- Carries the pivot pin of a door stay, low on the inside of a cabinet door. 1,000 a year.
- Datum: the pin's upright axis, at the upper face of the washer that lies on the stay's link.
- The lug sits on that washer. The pin is 9.7 in diameter with a 14 mm head on top, and leaves 3.6 of room for the lug.
- It is fixed to the flat crown of a horizontal stiffener of 1 mm steel. The crown's face is 17.8 from the axis; it is 50 wide and runs from 24.5 to 74.5 above the datum.
- With the door at its stop, the link pulls with up to 325 N, 3.5 below the datum; allow for any level direction.
- Painted with the door.

The pin is level with nothing on the door: the crown starts 24.5 higher. An angle bridges that, with a level leg for the pin and an upright leg that lies on the crown. I fold it from 3 mm S235, which leaves 0.6 of play along the pin.

The worst pull is square to the door, and bends the upright leg where the crown's flat begins, about 30 above the link. With a leg 80 wide that is 325 × 30 / 120 mm³, or about 80 MPa. The width also spreads the pull over the thin crown.

The upright leg is 70 high, so it laps the crown by 45 and can be welded along it. The hole is 10, with 5 of metal in front of it. The free corners are rounded to 8, since hands pass here when the door is open.

The part in CadQuery (millimetres):

```python
"""Stay lug. An angle that hangs from the crown of the lower stiffener; the stay's pin is the z axis."""

import cadquery as cq

SHEET = 1.6
PLATE = 3
DEPTH = 200
RIM_REAR = DEPTH - SHEET
LOCK_GRIP = 13  # from the door's face to the rim's rear face
DOOR_FRONT = RIM_REAR + LOCK_GRIP
DOOR_INSIDE = DOOR_FRONT - SHEET
STIFFENER_HIGH = 20
PIN_BORE = 10
STAY_X = 172
STAY_WIDTH = 20
STAY_LUG_LENGTH, STAY_LUG_FOOT, STAY_LUG_CORNER = 80, 70, 8
STAY_LUG_REACH = DOOR_INSIDE - STIFFENER_HIGH - STAY_X

STAY_LUG_SECTION = [
    (-STAY_WIDTH / 2, 0),
    (STAY_LUG_REACH, 0),
    (STAY_LUG_REACH, STAY_LUG_FOOT),
    (STAY_LUG_REACH - PLATE, STAY_LUG_FOOT),
    (STAY_LUG_REACH - PLATE, PLATE),
    (-STAY_WIDTH / 2, PLATE),
]

lug = (
    cq.Workplane("XZ")
    .polyline(STAY_LUG_SECTION)
    .close()
    .extrude(STAY_LUG_LENGTH / 2, both=True)
    # the bend, inside and outside
    .edges(cq.selectors.NearestToPointSelector((STAY_LUG_REACH - PLATE, 0, PLATE)))
    .fillet(PLATE)
    .edges(cq.selectors.NearestToPointSelector((STAY_LUG_REACH, 0, 0)))
    .fillet(2 * PLATE)
    # the free corners of both legs
    .edges("|Z and <X")
    .fillet(STAY_LUG_CORNER)
    .edges("|X and >Z")
    .fillet(STAY_LUG_CORNER)
    .faces("<Z")
    .workplane(origin=(0, 0, 0))
    .hole(PIN_BORE)
)

result = lug
```
